If a robot's arm overruns its swing, a steel striker under the arm must meet something solid on the base. Two such stops are fitted to each robot: 1,200 a year.

Datum: the axis of a hardened dowel, 5 mm in diameter, that stands 6 mm out of the base's cast aluminium ring. x points at the striker, z up from the ring.

- M5 tapped holes, 12.5 mm deep, at x ±7.25.
- The striker's flat flank arrives square at x 24 and covers z 4 to 23. It must first touch a bought urethane buffer, 10 mm in diameter and 4 mm high, on an M3 stud 4 mm long.
- Once the buffer is squeezed flat, the drive pushes with 2 kN along x.
- Room: 23 mm upward, 14.5 mm behind the dowel, 8 mm toward the arm's hub.

2 kN must go into the ring without relying on the screws' friction, so the block sits over the dowel. That shears the dowel at 2,000 / 19.6 = 102 MPa and presses the block's hole at 2,000 / (5 × 6) = 67 MPa. C45 steel bears this easily. The hole is blind, 5.1 mm wide and 6.5 mm deep, so the block slips on and shuts the dowel in.

The block is milled from flat bar, 34 × 13 × 15 mm. Its front face is at x 20, which puts the 4 mm buffer's top at 24. Its back ends at −14. At 15 mm high it gives the striker 11 mm of overlap.

Two M5 heads sink into counterbores 6 mm deep, out of the arm's way, with 9 mm of steel under them. The buffer's M3 hole is tapped at mid-height. The block is blackened.

The model, in FreeCAD:

```python
"""Shoulder stop."""

import FreeCAD as App
import Part
from FreeCAD import Vector

PITCH = {3: 0.5, 4: 0.7, 5: 0.8, 6: 1.0, 8: 1.25}
CLEARANCE = {3: 3.4, 4: 4.5, 5: 5.5, 6: 6.6, 8: 9}
COUNTERBORE = {3: 6, 4: 8, 5: 9.5, 6: 11}
RUN_OUT = 3                    # pitches that a blind hole is drilled past its thread
LEAD_IN = 0.5
STOP_PAIR = 14.5
STOP_BACK, STOP_FRONT, STOP_W, STOP_H, STOP_GRIP = 14, 20, 13, 15, 9
BUFFER_STUD = 5
STOP_PIN_L = 16
STOP_PIN_SUNK = 10
STOP_PIN_SEAT = 5.1
STOP_PIN_ROOM = 1

UP = Vector(0, 0, 1)
DOWN = Vector(0, 0, -1)


def drilled(shape, points, way, diameter, depth):
    """way: the direction in which the drill goes into the shape."""
    for point in points:
        shape = shape.cut(Part.makeCylinder(diameter / 2, depth, point, way))
    return shape


def tapped(shape, points, way, size, depth):
    pitch = PITCH[size]
    shape = drilled(shape, points, way, size, depth)
    return drilled(shape, points, way, size - pitch, depth + RUN_OUT * pitch)


def counterbored(shape, points, way, size, length, grip):
    shape = drilled(shape, points, way, CLEARANCE[size], length)
    return drilled(shape, points, way, COUNTERBORE[size], length - grip)


def at_height(shape, z):
    """The edges of a shape that lie level at z."""
    return [e for e in shape.Edges
            if abs(e.BoundBox.ZMin - z) < 1e-3 and abs(e.BoundBox.ZMax - z) < 1e-3]


STOP_SCREWS = [Vector(-STOP_PAIR / 2, 0, STOP_H), Vector(STOP_PAIR / 2, 0, STOP_H)]
STOP_BUFFER = Vector(STOP_FRONT, 0, STOP_H / 2)


def pin_seats(shape, points):
    """Blind holes in a block's underside, a slip fit on its dowels"""
    return drilled(shape, points, UP, STOP_PIN_SEAT, STOP_PIN_L - STOP_PIN_SUNK + STOP_PIN_ROOM / 2)


stop = Part.makeBox(STOP_BACK + STOP_FRONT, STOP_W, STOP_H, Vector(-STOP_BACK, -STOP_W / 2, 0))
stop = stop.makeFillet(1, [e for e in stop.Edges if abs(e.CenterOfMass.z - STOP_H / 2) < 1e-3])
stop = stop.makeChamfer(LEAD_IN, at_height(stop, STOP_H))
stop = counterbored(stop, STOP_SCREWS, DOWN, 5, STOP_H, STOP_GRIP)
stop = pin_seats(stop, [Vector(0, 0, 0)])
stop = tapped(stop, [STOP_BUFFER], Vector(-1, 0, 0), 3, BUFFER_STUD + 0.5)

result = stop
Part.show(result)
```
